A pipe crawler rests on four large wheels, and a small driven pair between them carries it over ridges; this is the small pair's tyre. Distances count from the robot's centre plane. The hub has a 38 mm barrel and clamps the tyre between two 54 mm discs, whose inner faces are at 54 and 66.5, with three M3 screws on a 44 mm circle. The large wheels are 130 mm across, their axles 110 mm away on both sides, and they begin at 66 with a 2 mm rounded edge. The robot's side is at 45. With the axle 62.5 mm above the floor, the tyre should hang 15 to 20 mm clear of flat ground. Each may carry 150 N in a bump, on wet, greasy concrete. Make 400 a year.

Oily sewage rules out natural rubber, so the tyre is solid NBR, compression moulded.

The ground clearance asks for a diameter between 85 and 95. I take 88, which hangs 18.5 clear. The tread runs from 50 to 69 and so overlaps the large wheels by 3 mm. An 8 mm radius on the outer shoulder keeps about 3 mm between the tyres there.

Thirty lugs, 4.2 wide and 3 deep, wrap that shoulder, because in a round pipe the shoulder meets the wall first. Their grooves run parallel to the axle, so the tyre leaves a simple mould endways.

Inside, a web reaches down to the barrel. It is moulded 13.1 thick for a 12.5 gap and is squeezed by 0.6 when the discs close. The bore is 2.5% under the barrel, so it grips from the start. The three screws pass through the web and stop it from creeping round.

The model, in build123d:

```python
"""Middle tyre."""

import math
from build123d import *

MID_HUB_D = 54
MID_CIRCLE = 44
MID_SCREWS = 3
MID_FLANGE_Y = 66.5
MID_BARREL_D = 38
MID_RING_Y = (49.5, 54)
MID_TYRE = dict(d=88, back=50, face=69, shoulder=8, lugs=30, lug=4.2, deep=3, wall=36.5, bore=MID_BARREL_D, rim=MID_HUB_D, web=(MID_RING_Y[1], MID_FLANGE_Y), circle=MID_CIRCLE, screws=MID_SCREWS, screw=3)
TYRE_SQUEEZE, TYRE_STRETCH, TYRE_EDGE = 0.3, 0.025, 2


def polar(r, angle):
    return r * math.cos(math.radians(angle)), r * math.sin(math.radians(angle))


def circle_of(d, count, start=0):
    return [polar(d / 2, start + 360 * k / count) for k in range(count)]


def chamfered(corners):
    """A closed outline of (r, z); a third number chamfers that corner."""
    points = []
    for before, corner, after in zip(corners[-1:] + corners[:-1], corners, corners[1:] + corners[:1]):
        for other in (before, after) if len(corner) > 2 else ():
            share = corner[2] / math.dist(corner[:2], other[:2])
            points.append(tuple(a + (b - a) * share for a, b in zip(corner[:2], other[:2])))
        points += [corner] if len(corner) == 2 else []
    return points


def half_section(corners):
    """The face that is revolved about z."""
    return Face(Wire.make_polygon([(r, 0, z) for r, z in chamfered(corners)]))


def cutter(*corners):
    """A hole's shape, with its mouth at z = 0, from the mouth down; it reaches 30 above."""
    return Solid.revolve(half_section([(0, 30), (corners[0][0], 30), *corners]), 360, Axis.Z)


def plain(d, depth):
    return [(d / 2, 0), (d / 2, -depth), (0, -depth)]


def holes(plane, points, corners, open_above=False):
    """Cuts a hole at each point of the plane, against its normal; open_above clears the way down to it."""
    tool = cutter(*corners) if open_above else Solid.revolve(half_section([(0, 0), *corners]), 360, Axis.Z)
    add([plane.location * Pos(*p) * tool for p in points], mode=Mode.SUBTRACT)


def tyre(d, back, face, shoulder, lugs, lug, deep, wall, bore, rim, web, circle, screws, screw):
    """Solid rubber, with lugs that wrap the outer shoulder. It is stretched over the hub, and its web squeezed by the ring."""
    r, web_in, web_out = d / 2, web[0] - TYRE_SQUEEZE, web[1] + TYRE_SQUEEZE
    bore, rim = (round(size * (1 - TYRE_STRETCH), 1) for size in (bore, rim))
    with BuildSketch(Plane.XZ) as section:
        Polygon((bore / 2, web_in), (rim / 2, web_in), (rim / 2, back), (r, back), (r, face), (rim / 2, face), (rim / 2, web_out), (bore / 2, web_out), align=None)
        fillet(section.vertices().group_by(Axis.X)[-1].sort_by(Axis.Y)[-1], shoulder)
        fillet(section.vertices().group_by(Axis.X)[-1].sort_by(Axis.Y)[0], TYRE_EDGE)
    with BuildSketch(Plane.XZ) as tread:  # what the grooves take away
        with BuildLine():
            heel, knee = (wall, face - deep / 3), (r - deep, face - shoulder)
            TangentArc(knee, heel, tangent=(0, 1))
            Polyline(heel, (wall, face + 1), (r + 1, face + 1), (r + 1, back - 1), (r - deep - 2, back - 1), (r - deep, back + 1), knee)
        make_face()
    with BuildPart() as groove:
        revolve(tread.sketch.face(), Axis.Z, 360 / lugs)
        with PolarLocations(r / 2, 2, 0, 360 / lugs, endpoint=True):
            Box(r + 4, lug, 4 * face, mode=Mode.SUBTRACT)
    with BuildPart() as rubber:
        revolve(section.sketch.face(), Axis.Z)
        add([Rot(Z=360 * k / lugs) * groove.part for k in range(lugs)], mode=Mode.SUBTRACT)
        holes(Plane.XY.offset(face), circle_of(circle, screws), plain(screw + 0.2, face - back))
    return rubber.part


result = tyre(**MID_TYRE)
```
